The first and fastest wheel in a servo's gear train, driven by the motor pinion at up to 3,500 rpm.

- Driver: 12 teeth, module 0.22, 20 degrees, shifted out by 0.3 module, 8.36 mm away. It gives 5.3 mN m at stall.
- Datum: the thrust face under the gear, z up. The driver's teeth span z = -0.3 to 1.9 mm.
- It sits on a steel pinion whose lower end is a 12-tooth spline of module 0.3, turned to 3.9 mm diameter and 1.5 mm long, under a shoulder. It must hold there without glue and pass 28 mN m.
- The next wheel passes above at z = 2.1 mm; the floor below lies at -0.6 mm.
- Greased; it should run quietly.
- Our finest hob is module 0.3. 50,000 a year.

Module 0.22 is below our finest hob, so the teeth must come from a mould. The load allows it: 5.3 mN m at 1.32 mm is 4 N, which over a 1.5 mm face makes about 33 MPa at the tooth root, roughly half of acetal's yield. Acetal also runs quietly against metal.

The wheel has 64 teeth, shifted in by 0.3 module to match the driver at standard centres.

A fine moulded gear is only as good as its roundness. Three gates in a ring at 4.4 mm radius feed the web, so the rim fills evenly. The web is sunk 0.25 mm on both sides, and the gates' 0.15 mm pips stay below the face.

The hub is a toothed socket, 0.08 mm tight on the spline's outside. The teeth carry the torque and the press holds the wheel against the shoulder.

The part in FreeCAD (millimetres):

```python
"""Wheel 1."""

import math
import FreeCAD as App
import Part
from FreeCAD import Vector

STAGES = [(0.22, 12, 64), (0.3, 12, 48), (0.3, 12, 48), (0.4, 13, 42)]
FACES = [1.5, 1.5, 2, 4]
SHIFT, PRESSURE_ANGLE = 0.3, 20  # pinions are shifted out, wheels in
BACKLASH = [0.04, 0.05, 0.05, 0.032]  # of each stage, half off either gear, for centres as moulded; least in the last stage, which the output feels most
STUB_D = {1: 3.9, 2: 3.9, 3: 5.5}
SOCKET_BORE = {1: 3.4, 2: 3.4, 3: 4.9}
SOCKET_PRESS = {1: 0.08, 2: 0.04, 3: 0.03}  # each wheel is pressed home against its pinion's shoulder
WEB_FROM_R, WEB_TO_R, WEB_SINK = 2.9, 5.9, 0.25  # wheel 1 is sunk on both sides
WEB_GATES, WEB_GATE_R, WEB_GATE_D, WEB_PIP_H = 3, 4.4, 0.7, 0.15  # its gates leave their pips in the web, below the faces
ORIGIN, Z_AXIS = Vector(0, 0, 0), Vector(0, 0, 1)


def tip_radius(stage, wheel):
    module, pinion_teeth, wheel_teeth = STAGES[stage]
    return module * (wheel_teeth / 2 + 1 - SHIFT if wheel else pinion_teeth / 2 + 1 + SHIFT)


def polar(radius, degrees):
    return Vector(radius * math.cos(math.radians(degrees)), radius * math.sin(math.radians(degrees)), 0)


def gear_body(stage, wheel, height):
    """Involute teeth of a stage's wheel or pinion, with a tooth on +X."""
    module, teeth, shift = STAGES[stage][0], STAGES[stage][1 + wheel], -SHIFT if wheel else SHIFT
    pressure = math.radians(PRESSURE_ANGLE)
    pitch, tip = module * teeth / 2, tip_radius(stage, wheel)
    base, root = pitch * math.cos(pressure), tip - 2.25 * module
    thickness = module * (math.pi / 2 + 2 * shift * math.tan(pressure)) - BACKLASH[stage] / 2

    def flank(radius, side):
        roll = math.acos(min(base / radius, 1))
        return polar(radius, side * math.degrees(thickness / (2 * pitch) + math.tan(pressure) - pressure - math.tan(roll) + roll))

    start = max(base, root - 0.02)
    middle = (start + tip) / 2
    foot = Part.makePolygon([flank(start, 1), flank(root - module, 1), flank(root - module, -1), flank(start, -1)])
    outline = Part.Wire(foot.Edges + [
        Part.Arc(flank(start, -1), flank(middle, -1), flank(tip, -1)).toShape(),
        Part.Arc(flank(tip, -1), Vector(tip, 0, 0), flank(tip, 1)).toShape(),
        Part.Arc(flank(tip, 1), flank(middle, 1), flank(start, 1)).toShape(),
    ])
    tooth = Part.Face(outline).extrude(Vector(0, 0, height))
    ring = [tooth.rotated(ORIGIN, Z_AXIS, 360 * i / teeth) for i in range(teeth)]
    return Part.makeCylinder(root, height).multiFuse(ring).removeSplitter()


def socket_body(gear, height):
    """The splined hole of a compound gear's wheel."""
    stub = Part.makeCylinder((STUB_D[gear] - SOCKET_PRESS[gear]) / 2, height)
    stub = stub.rotated(ORIGIN, Z_AXIS, 180 / STAGES[gear][1])  # its seam lies between two teeth
    socket = gear_body(gear, False, height).common(stub)
    return socket.fuse(Part.makeCylinder(SOCKET_BORE[gear] / 2, height)).removeSplitter()


wheel = gear_body(0, True, FACES[0]).cut(socket_body(1, FACES[0]))
for face, inward in ((0, Z_AXIS), (FACES[0], Vector(0, 0, -1))):
    centre = Vector(0, 0, face)
    web = Part.makeCone(WEB_TO_R, WEB_TO_R - WEB_SINK, WEB_SINK, centre, inward)
    hub = Part.makeCone(WEB_FROM_R, WEB_FROM_R + WEB_SINK, WEB_SINK, centre, inward)
    wheel = wheel.cut(web.cut(hub))

pips = []
for i in range(WEB_GATES):
    foot = polar(WEB_GATE_R, 360 * i / WEB_GATES) + Vector(0, 0, FACES[0] - WEB_SINK)
    pips.append(Part.makeCylinder(WEB_GATE_D / 2, WEB_PIP_H, foot))

result = wheel.multiFuse(pips).removeSplitter()
Part.show(result)
```
